In a prosthetic ankle's linear actuator, a motor is screwed down at its front face only, and its rear hangs free. This ring joins the actuator's barrel to the motor's housing and steadies the motor on the way. Heights are from the barrel's top flange.

- The barrel's flange is 51 mm across, with a register 39 mm in diameter standing up 1.3 mm.
- The housing's flange, also 51 mm, rests at 7 mm.
- Six M2.5 screws on a 46 mm circle pass through from housing to barrel.
- The motor's can, 35.8 mm in diameter, runs right through. It must be cushioned sideways, without hard contact.
- The joint passes 1,200 N along the axis, and 1,800 N when the brake holds.
- A second actuator lies 58 mm away, axis to axis.
- Production is ten a year, for indoor use.

A plain ring between two round flanges is quickest on the lathe. I use 6061 and anodise it.

The bore is 36.6 mm, 0.4 mm clear of the can all round. An O-ring, 35 × 2, does the steadying. Its groove is 39.1 mm in diameter and 2.65 mm wide, which leaves 1.65 mm between groove floor and can, so the 2 mm cord is squeezed by about 17 %.

The lower recess is 39 mm across and 1.5 mm deep, so the flanges meet before the 1.3 mm register touches bottom. Six 2.9 mm holes let the screws through. Between groove and holes 2 mm of metal remains, and outside the holes 1 mm. That is enough, because the screws carry the pull and the ring is only squeezed.

CAD program (build123d, mm):

```python
"""Collar. The top of the barrel's flange, from which the brief's heights count, is at z = 247.5."""

import math
from build123d import *

CLEAR = {2.5: 2.9, 3: 3.4, 4: 4.5, 5: 5.5, 6: 6.6}  # clearance holes
FLANGE_D = 51
COLLAR_Z = 247.5
HOUSING_Z = 254.5
FLANGE_PCD, FLANGE_SCREWS, REGISTER_D, REGISTER_H = 46, 6, 39, 1.5
MOTOR_BORE = 36.6
HIGH = (Align.CENTER, Align.CENTER, Align.MAX)


def ring(pcd, count, start):
    return [(pcd / 2 * math.cos(a), pcd / 2 * math.sin(a)) for a in (math.radians(start + 360 * k / count) for k in range(count))]


def outline(points, plane=Plane.XY, grow=0, radius=0):
    area = sum(a[0] * b[1] - a[1] * b[0] for a, b in zip(points, [*points[1:], points[0]]))
    with BuildSketch(plane) as sketch:
        Polygon(*(points if area > 0 else points[::-1]), align=None)
        if grow:
            offset(amount=grow, kind=Kind.INTERSECTION)
        if radius:
            fillet(sketch.vertices(), radius)
    return sketch.sketch


def section(outside, inside=None):
    """The half section of a turned piece, from its outside and its bore as (radius, z), both upward."""
    points = [*outside, *reversed(inside or [(0, outside[0][1]), (0, outside[-1][1])])]
    return outline([p for k, p in enumerate(points) if p != points[k - 1]], Plane.XZ)


def bore(places, d, depth):
    """Holes that run down the z of each place."""
    with Locations(*places):
        Cylinder(d / 2, depth, align=HIGH, mode=Mode.SUBTRACT)


FLANGE_HOLES = ring(FLANGE_PCD, FLANGE_SCREWS, 30)
COLLAR_RING = (250.3, 252.95, 39.1)  # groove of the O-ring that cushions the motor: from, to, diameter
COLLAR_OUT = [(FLANGE_D / 2 - 0.3, COLLAR_Z), (FLANGE_D / 2, COLLAR_Z + 0.3), (FLANGE_D / 2, HOUSING_Z - 0.3), (FLANGE_D / 2 - 0.3, HOUSING_Z)]
COLLAR_IN = [(REGISTER_D / 2 + 0.3, COLLAR_Z), (REGISTER_D / 2, COLLAR_Z + 0.3), (REGISTER_D / 2, COLLAR_Z + REGISTER_H), (MOTOR_BORE / 2, COLLAR_Z + REGISTER_H), (MOTOR_BORE / 2, HOUSING_Z)]

with BuildPart() as collar:
    revolve(section(COLLAR_OUT, COLLAR_IN), Axis.Z)
    bore([Pos(0, 0, COLLAR_RING[1])], COLLAR_RING[2], COLLAR_RING[1] - COLLAR_RING[0])
    bore([Pos(x, y, HOUSING_Z) for x, y in FLANGE_HOLES], CLEAR[2.5], HOUSING_Z - COLLAR_Z)

result = collar.part
```
